This wheel drives the track of a pool robot at about 12 m/min from a gearmotor turning at 70 rpm, reversing often, with 2.2 N m rated and 4.4 N m peak. Distances run outward from the robot's centre plane. The 10 mm shaft ends at 171 mm and has a 4 x 24 mm cross pin at 167 mm. A ball bearing, 20 x 42 x 12 mm, sits from 176 to 188 mm on a fixed spigot, which may be slightly out of line with the shaft. The track runs from 166 to 190 mm; its belt is 3 mm thick, and its inner teeth are 2 mm high at 7.07 mm pitch. Fixed walls stand at 162 and 192 mm. Water and sand reach everything. Yearly need: 10,000.

At 70 rpm and 7.07 mm pitch, 12 m/min asks for 24 teeth, so the belt seat is 51 mm across. I mould the pulley in acetal, which hardly swells in water.

Bearing and shaft may not line up, so only the bearing locates the pulley. Its seat has 0.06 mm of interference over 7 mm, and a bead snaps over the outer ring. The hub's 10.6 mm bore floats on the shaft with 1 mm of end play.

The cross pin drives in a slot 4.4 mm wide. When bearing and shaft are out of line, one half of the pin may push alone, at 4.4 N m with 4.4/0.0087 = 506 N. The round pin first meets the slot's flat wall along a line 6.7 mm long, so it dents the acetal. A dent 1.5 mm wide brings the pressure down to 506/(6.7 x 1.5) = 50 MPa, under acetal's yield of about 65 MPa, and is 1.5²/(8 x 2) = 0.14 mm deep. So the slot carries the peak, but the drive gains that much play each way. Collars round hub and slot, and six ribs, pass the torque to the rim.

A 59 mm flange keeps the track from running inward and clears the wall by 1.2 mm. The parting lies at this flange, and both sides are cored from their own end. The bearing's bead is an undercut: its core first moves out of the tooth cavity with the pulley, whose rim can then stretch by 1.8/40.5 = 4.4% as it is pushed off, which warm acetal stands.

The part in CadQuery (millimetres):

```python
"""Drive pulley."""

import math
import cadquery as cq

SKIN = 2.5
DRAFT = 0.6
PRESS, LAND = 0.06, 7  # interference of a centring seat on the diameter, and its straight length; a bead, shoulder or screw holds the part
BEAD = 0.7
LEAD = 0.7
PULLEY_R = 25.5
PULLEY_TEETH = 24
PULLEY_FLANGE = 163.2
TRACK_IN = 166
TRACK_OUT = 190
TOOTH = 2
PULLEY_BEARING, PULLEY_BEARING_X = (20, 42, 12), 176  # 6004 with plastic races, whose play takes up the scatter of a moulded seat
SHAFT_D = 10
SHAFT_END = 171
END_FLOAT = 1
CROSS_PIN_X, CROSS_PIN_D, CROSS_PIN_HALF = 167, 4, 12


def slope(degrees):
    return math.tan(math.radians(degrees))


def polar(r, degrees):
    return r * math.cos(math.radians(degrees)), r * math.sin(math.radians(degrees))


def outline(corners, z, inset=0):
    """A closed outline at height z through counterclockwise corners, moved inward by inset."""
    spots = [cq.Vector(x, y, z) for x, y in corners]
    moved = []
    for k, spot in enumerate(spots):
        a = (spot - spots[k - 1]).normalized()
        b = (spots[(k + 1) % len(spots)] - spot).normalized()
        moved.append(spot + cq.Vector(-a.y - b.y, a.x + b.x, 0) * (inset / (1 + a.dot(b))))
    return cq.Wire.makePolygon(moved, close=True)


def block(length, width, start, end, draft, x=0):
    """A rectangular block, length by width at start, that narrows toward end."""
    narrowing = 2 * abs(end - start) * slope(draft)
    return (
        cq.Workplane("XY", origin=(x, 0, start))
        .rect(length, width)
        .workplane(offset=end - start)
        .rect(length - narrowing, width - narrowing)
        .loft(ruled=True)
    )


def peg(d, start, end, draft):
    """A round boss or core pin, d across at start."""
    height = abs(end - start)
    way = cq.Vector(0, 0, math.copysign(1, end - start))
    return cq.Workplane(obj=cq.Solid.makeCone(d / 2, d / 2 - height * slope(draft), height, cq.Vector(0, 0, start), way))


def pulley_teeth(r, count):
    """The outline of a wheel for the track's inner teeth, with a groove at angle 0."""
    flank = [(r, -2), (r - TOOTH - 0.2, -1.6), (r - TOOTH - 0.2, 1.6), (r, 2)]
    return [polar(radius, 360 * k / count + math.degrees(across / radius)) for k in range(count) for radius, across in flank]


def bearing_seat(bearing, start, end):
    """The profile of a seat from its shoulder outward, with the bead that snaps over the bearing."""
    seat, face = (bearing[1] - PRESS) / 2, start + bearing[2]
    return [(seat, start), (seat, start + LAND), (seat + 0.2, face - 0.1), (seat - BEAD, face + 0.8), (seat + 0.4, end)]


floor = SHAFT_END + END_FLOAT
slot_length, slot_width = 2 * CROSS_PIN_HALF + 1.2, CROSS_PIN_D + 0.4
web = floor + SKIN

# toothed rim and flange
rim_start = TRACK_IN - 0.3
teeth = pulley_teeth(PULLEY_R, PULLEY_TEETH)
rim = cq.Solid.makeLoft(
    [outline(teeth, rim_start), outline(teeth, TRACK_OUT, (TRACK_OUT - rim_start) * slope(0.5))],
    True,
)
pulley = (
    cq.Workplane("XY", origin=(0, 0, PULLEY_FLANGE))
    .circle(PULLEY_R + 4)
    .extrude(rim_start - PULLEY_FLANGE)
    .union(cq.Workplane(obj=rim))
    .cut(peg(2 * PULLEY_R - 9.6, TRACK_IN - 3, floor, 1))
)

# hub, with a slot for the shaft's cross pin; the pulley runs on its own bearing and floats on the shaft
pulley = pulley.union(peg(SHAFT_D + 5.8, floor, PULLEY_FLANGE, 0.5))
pulley = pulley.union(block(slot_length + 5.2, slot_width + 5.2, floor, PULLEY_FLANGE, DRAFT))
rib = block(14.5, 2, floor, PULLEY_FLANGE + 1, DRAFT, x=14.25)
for k in range(6):
    pulley = pulley.union(rib.rotate((0, 0, 0), (0, 0, 1), 60 * k))

# shaft bore and cross pin slot, each with a lead-in
pulley = (
    pulley.cut(peg(SHAFT_D + 0.6, PULLEY_FLANGE, floor, 0.5))
    .cut(peg(SHAFT_D + 0.6 + 2 * LEAD, PULLEY_FLANGE, PULLEY_FLANGE + 2 * LEAD, 35))
    .cut(block(slot_length, slot_width, PULLEY_FLANGE, CROSS_PIN_X + CROSS_PIN_D / 2 + END_FLOAT, DRAFT))
    .cut(block(slot_length + 2 * LEAD, slot_width + 2 * LEAD, PULLEY_FLANGE, PULLEY_FLANGE + 1.2, 35))
)

# bearing seat
seat = (
    cq.Workplane("XZ")
    .polyline([
        (0, web),
        (18.5, web),
        (18.5, PULLEY_BEARING_X),
        *bearing_seat(PULLEY_BEARING, PULLEY_BEARING_X, TRACK_OUT),
        (0, TRACK_OUT),
    ])
    .close()
    .revolve(360, (0, 0, 0), (0, 1, 0))
)

result = pulley.cut(seat)
```
